In a small remote-control loader this piece clamps the lift gearmotor into its seat, carries the arm gear during assembly, and stops the arms at full lift. Datum: middle of the seat's top face; x forward, y left, z up, in mm.
- Seat: 25 × 19.4, with 1.6 pilot holes at x ±9.5 for 2 mm screws. The motor's flat top is flush with it.
- Arm gear: hub 18 diameter, axis along y at x -17, z 16. It must rest here in mesh until the arms hold it, then turn free.
- Stop rib on that hub: 11.2 wide, reaching 13.2 below the axis. At full lift its front face must meet a stop at x -15.5, with 0.73 N m behind it.
- Gear teeth run beyond y 10.2. A steel block behind the seat tops out at z -0.6. One of its screw heads, 3.8 across at x -21.5, y 3.7, rises to z 1.1 and needs room.
- The motor gets warm.
- 60 a year.

A plate the size of the seat, 2.4 mm thick, presses on the motor under two screws. From its rear edge a block reaches back under the gear's hub. It ends in two cheeks, each 3.5 mm wide, hollowed to a radius of 9.3 mm. They carry the hub now and clear it by 0.3 mm once the arms hold it.

The rib swings in the 12.4 mm gap between the cheeks and meets the solid block at its end. They touch about 11 mm below the axis, so the stop takes 0.73 / 0.0112 = 65 N. That force pushes the block toward the plate, not off it. Bending and compression in the plate, at a screw hole, come to about 16 MPa.

PETG bears that, and the motor's warmth better than PLA would. The piece is printed flat and solid, and everything on it rises straight from the bed.

CAD program (FreeCAD, mm):

```python
"""Lift motor restraint. Clamps the lift motor, and carries the arm gear's saddle and the arms' upper stop; its underside lies on z = 0."""

import math

import FreeCAD as App
import Part
from FreeCAD import Vector

PLAY = 0.3  # between pieces that move
CLEAR_D = 2.3
LIFT = (-8.5, 59)
MOTOR_H = 10
RESTRAINT_T, RESTRAINT_W, SCREW_REACH = 2.4, 21, 9.5
MODULE = 1
PINION_TEETH = 10
GEAR_TEETH = 44
PINION_DROP = 21
HUB_D = 18
LIFT_MOTOR_Y, SEAT_W = 8.9, 25
STOP_X = -7
SADDLE, SADDLE_X = 3.5, (-13, -3.3)  # two cheeks that hold the arm gear on its axis until the arms are in


def polar(r, angle, about=(0, 0)):
    return about[0] + r * math.cos(math.radians(angle)), about[1] + r * math.sin(math.radians(angle))


def seen_from(origin, point):
    return point[0] - origin[0], point[1] - origin[1]


GEAR_CENTRES = MODULE * (PINION_TEETH + GEAR_TEETH) / 2
MESH_ANGLE = -math.degrees(math.asin(PINION_DROP / GEAR_CENTRES))
LIFT_MOTOR = polar(GEAR_CENTRES, MESH_ANGLE, LIFT)
SEAT_TOP = LIFT_MOTOR[1] + MOTOR_H / 2
SEAT_L = LIFT_MOTOR_Y + RESTRAINT_W / 2

pivot = seen_from((LIFT_MOTOR[0], SEAT_TOP), LIFT)
rear, front, stop = (x - LIFT_MOTOR[0] for x in (*SADDLE_X, STOP_X))

plate = Part.makeBox(SEAT_W, SEAT_L, RESTRAINT_T, Vector(-SEAT_W / 2, -SEAT_L / 2, 0))
for x in (-SCREW_REACH, SCREW_REACH):
    plate = plate.cut(Part.makeCylinder(CLEAR_D / 2, RESTRAINT_T + 2, Vector(x, 0, -1)))

high = pivot[1] - HUB_D / 2 + SADDLE / 4
saddle = Part.makeBox(front - rear, SEAT_L, high, Vector(rear, -SEAT_L / 2, 0))
hub = Part.makeCylinder(HUB_D / 2 + PLAY, SEAT_L + 2, Vector(pivot[0], -SEAT_L / 2 - 1, pivot[1]), Vector(0, 1, 0))
saddle = saddle.cut(hub)

# the gear's rib swings between the cheeks
gap_w = SEAT_L - 2 * SADDLE
gap = Part.makeBox(stop - rear + 1, gap_w, high + 2, Vector(rear - 1, -gap_w / 2, -1))
saddle = saddle.cut(gap)

result = plate.fuse(saddle).removeSplitter()
Part.show(result)
```
